- Weatherproof house for a video radio on the right side of an outdoor rover, between its middle and rear wheels.
- Datum: axis of the supporting arm, on the mating face of a flat closing plate; x outward, y rearward, z up.
- The plate covers y ±60, z -46 to 76. On it, inside the pod, are four screw heads within ±22 mm in y and z, a cable gland reaching 24 mm in, and a nut 17 across flats at z = 48.
- The radio is 76 x 26 x 12 mm, 30 g, with its antenna inside and four M3 threads on 64 x 16 in its largest face. Two leads of up to 4 mm need a loop.
- Wheels of 80 mm radius turn about (±145, -18). Their outer faces are at x = 63, and the pod should not stand out past them.
- A 42 mm hand knob turns just outside the plate at (-17, 112).
- The floor is at z = -98, with sills 40 mm high.
- It meets door frames, rain and rinsing. 20 a year.

A metal box would smother the antenna, and a mould for 20 a year would never pay. The pod is therefore sintered nylon with 2 mm walls, sealed and painted.

It fills the space that the wheels leave: 61 mm deep, with arches of 90 mm radius that clear the tyres by 10, and an underside 52 mm above the floor. The top slopes up by 5.5° and passes about 10 mm below the knob. Its outer edge is cut off by 24 x 24 mm, and the outer face has a shallow sunk field.

The shell runs on past the closing plate at both ends, so it has a wall of its own there and a single port, 84 x 88 mm. The port clears the plate's screw heads, gland and nut, lets the radio in and lets the loose powder out. A groove 1.4 mm deep round it takes a foam gasket. Six screw bosses stand outside that gasket and are blind, so a screw opens no leak.

The radio hangs under the top on four screws through 3.4 mm holes. These need sealing washers.

The model, in build123d:

```python
"""Right pod. X points to the rover's left, Y to its rear; the origin lies on the floor under the middle of the middle axle, so the brief's datum is at (-154, 145, 98).
Places in the constants count y from the front axle, 290 further ahead."""

import math
from build123d import *

SIDES = (1, -1)  # left, right


def polar(radius, angle, centre=(0, 0)):
    return (centre[0] + radius * math.cos(math.radians(angle)), centre[1] + radius * math.sin(math.radians(angle)))


def corners(width, length, centre=(0, 0)):
    return [(centre[0] + a * width / 2, centre[1] + b * length / 2) for b in (-1, 1) for a in SIDES]


CLEAR = {3: 3.4, 4: 4.5, 6: 6.4}
INSERT_L = {3: 4, 4: 6, 6: 10}  # heat-set inserts, 1 mm larger than their thread
WHEEL_R = 80
AXLE_Z = WHEEL_R
AXLE_PITCH = 290
AXLES = (0, AXLE_PITCH, 2 * AXLE_PITCH)
HULL_BOSS_D = 10
OPENING_R = 8
GASKET_W = 5
GASKET_DEPTH = 1.4
GASKET_PLAY = 0.5
POD_PLATE_X, POD_PLATE_T, POD_OUT_X, POD_WALL = 151, 3, 215, 2
POD_X = POD_PLATE_X + POD_PLATE_T
ARCH_R, POD_BOTTOM_Z, POD_FRONT, POD_SLOPE, POD_BACK_Y = 90, 52, (320, 169), 5.5, 560
POD_CHAMFER_W, POD_CHAMFER_H, POD_BLEND = 24, 24, 6
POD_FIELD, POD_FIELD_DEPTH = [(400, 72), (472, 72), (498, 144), (400, 134)], 4  # sunk into the outer face
RADIO_X = 174
RADIO_ALONG = 112
RADIO_HOLES = (16, 64)
OUTRIGGER_AT = ((AXLES[1] + AXLES[2]) / 2, 98)
POD_PORT, POD_PORT_AT, POD_LAND_W, POD_LAND_T = (84, 88), (OUTRIGGER_AT[0], 116), 7, 3.4  # the shell's only opening besides the radio's screw holes, with a groove for its gasket
POD_SCREWS = [(OUTRIGGER_AT[0] + s * y, z) for y, z in ((43, 60), (54, 120), (50, 167)) for s in SIDES]  # outside the gasket, into blind bosses


def rear(points):
    return [(y - AXLES[1], z) for y, z in points]


def round_opening(width, length, margin=0):
    with BuildSketch() as opening:
        RectangleRounded(width + 2 * margin, length + 2 * margin, OPENING_R + margin)
    return opening.sketch


POD_TOP = Plane((0, *rear([POD_FRONT])[0]), x_dir=(1, 0, 0), z_dir=(0, *polar(1, 90 + POD_SLOPE)))
RADIO_SCREWS = corners(*RADIO_HOLES, (RADIO_X, RADIO_ALONG))


def pod_outline(wall=0):
    front = rear([POD_FRONT])[0]
    back = POD_BACK_Y - AXLES[1] - wall
    top = lambda y: (y, front[1] + (y - front[0]) * math.tan(math.radians(POD_SLOPE)) - wall)
    with BuildSketch() as outline:
        Polygon((front[0] + wall, POD_BOTTOM_Z + wall), (back, POD_BOTTOM_Z + wall), top(back), top(front[0] + wall), align=None)
        with Locations((0, AXLE_Z), (AXLE_PITCH, AXLE_Z)):
            Circle(ARCH_R + wall, mode=Mode.SUBTRACT)
    return outline.sketch


def pod_body(wall=0):
    with BuildPart() as body:
        with BuildSketch(Plane.YZ.offset(POD_X + wall)):
            add(pod_outline(wall))
        extrude(amount=POD_OUT_X - POD_X - 2 * wall)
        slope = Plane(POD_TOP.from_local_coords((POD_OUT_X - POD_CHAMFER_W, 0, 0)), z_dir=POD_TOP.x_dir * POD_CHAMFER_H + POD_TOP.z_dir * POD_CHAMFER_W)
        split(bisect_by=slope.offset(-wall), keep=Keep.BOTTOM)
        fillet(body.faces().filter_by(slope).edges().sort_by(SortBy.LENGTH)[-2:], POD_BLEND - wall)
        for depth in (0, POD_FIELD_DEPTH):
            with BuildSketch(Plane.YZ.offset(POD_OUT_X - wall - depth)):
                Polygon(*rear(POD_FIELD), align=None)
                offset(amount=wall / 2 - 1.5 * depth + 1, kind=Kind.INTERSECTION)
        loft(ruled=True, mode=Mode.SUBTRACT)
    return body.part


def make_left_pod():
    port = rear([POD_PORT_AT])[0]
    with BuildPart() as pod:
        add(pod_body())
        add(pod_body(POD_WALL), mode=Mode.SUBTRACT)
        with BuildSketch(Plane.YZ.offset(POD_X)):  # land for the gasket
            with Locations(port):
                add(round_opening(*POD_PORT, POD_LAND_W))
            add(pod_outline(), mode=Mode.INTERSECT)
        extrude(amount=POD_LAND_T)
        with BuildSketch(Plane.YZ.offset(POD_X)):
            with Locations(*rear(POD_SCREWS)):
                Circle(HULL_BOSS_D / 2)
        extrude(amount=INSERT_L[4] + 3)
        for margin, depth in ((GASKET_W + GASKET_PLAY, GASKET_DEPTH), (0, POD_LAND_T)):
            with BuildSketch(Plane.YZ.offset(POD_X)):
                with Locations(port):
                    add(round_opening(*POD_PORT, margin))
            extrude(amount=depth, mode=Mode.SUBTRACT)
        with BuildSketch(Plane.YZ.offset(POD_X)):
            with Locations(*rear(POD_SCREWS)):
                Circle(2.5)
        extrude(amount=INSERT_L[4] + 1.5, mode=Mode.SUBTRACT)
        with BuildSketch(POD_TOP):
            with Locations(*RADIO_SCREWS):
                Circle(CLEAR[3] / 2)
        extrude(amount=-POD_WALL - 1, mode=Mode.SUBTRACT)
    return pod.part


with BuildPart() as pod:
    add(make_left_pod())
    mirror(about=Plane.YZ, mode=Mode.REPLACE)

result = pod.part
```
